- Spacer post that ties a drone's canopy to its frame plate and carries two circuit boards on soft grommets between them.
- Heights are from the plate's top face.
- Below: a seat in the plate, 2.5 mm across and 0.7 mm deep, with a 1.7 mm hole under it.
- Around it: two silicone grommets, one on the other, 4.4 mm across with 2.3 mm bores. They are 8.2 mm high when free and must be held at 7.9 mm however hard the joint is tightened.
- Above: the canopy's flat underside at 9.7 mm, with a spigot 3.2 mm across and 1.3 mm long that needs locating. A 0.3 mm chamfer leaves the spigot's flat tip 2.6 mm across.
- A 1.6 mm screw runs up through the middle into the canopy and pulls 95 N. An inverted landing adds up to 21 N of compression.
- Dry outdoor use.
- 12,000 a year.

The post must be a hard stop, so that tightening never reaches the grommets. It is turned from 7075-T6 bar, tumbled and anodised.

The shank is 2.4 mm across: 0.1 mm tight in the grommets and 0.1 mm free in the seat. Its 1.7 mm bore clears the screw. A 4.4 mm head starts at 7.9 mm, which sets the grommets' height, and ends at 9.7 mm under the canopy. A cup in the head, 3.3 mm wide and 1.3 mm deep, locates the spigot. Rim and floor both bear, on 8.6 mm² together, to spare the plastic.

The 0.35 mm shank wall has 2.25 mm² of section: 116 N / 2.25 = 52 MPa. The 0.5 mm floor under the cup works harder. With 75 N on the rim, 0.8 mm outside the shank, it bends at roughly 190 MPa, which 7075-T6 stands.

The model, in CadQuery:

```python
"""Stack tube. The canopy bears on the rim and the floor of its cup, 9 square millimetres."""

import cadquery as cq

PLATE_TOP = 20
STACK_HOLE_D = 1.7
SEAT_DEPTH = 0.7
LEAD_IN = 0.1
POST_D = 4.4
STACK_TUBE_D = 2.4
SPIGOT_L = 1.3
CUP_D = 3.3
NUT_Z = 27.9
EYELET_Z = 29.7


def turned(profile):
    """A solid of revolution about z from its (radius, z) corners."""
    return cq.Workplane("XZ").polyline(profile).close().revolve(360, (0, 0, 0), (0, 1, 0))


def post(bore):
    """A tube with a head, which holds the dampers down; bore: its corners, from the top down."""
    tube, head, under, top = STACK_TUBE_D / 2, POST_D / 2, NUT_Z - PLATE_TOP, EYELET_Z - PLATE_TOP
    return turned([
        (STACK_HOLE_D / 2, -SEAT_DEPTH),
        (tube - LEAD_IN, -SEAT_DEPTH),
        (tube, LEAD_IN - SEAT_DEPTH),
        (tube, under),
        (head, under),
        (head, top),
        *bore,
    ])


top = EYELET_Z - PLATE_TOP

result = post([
    (CUP_D / 2 + LEAD_IN, top),
    (CUP_D / 2, top - LEAD_IN),
    (CUP_D / 2, top - SPIGOT_L),
    (STACK_HOLE_D / 2, top - SPIGOT_L),
])
```
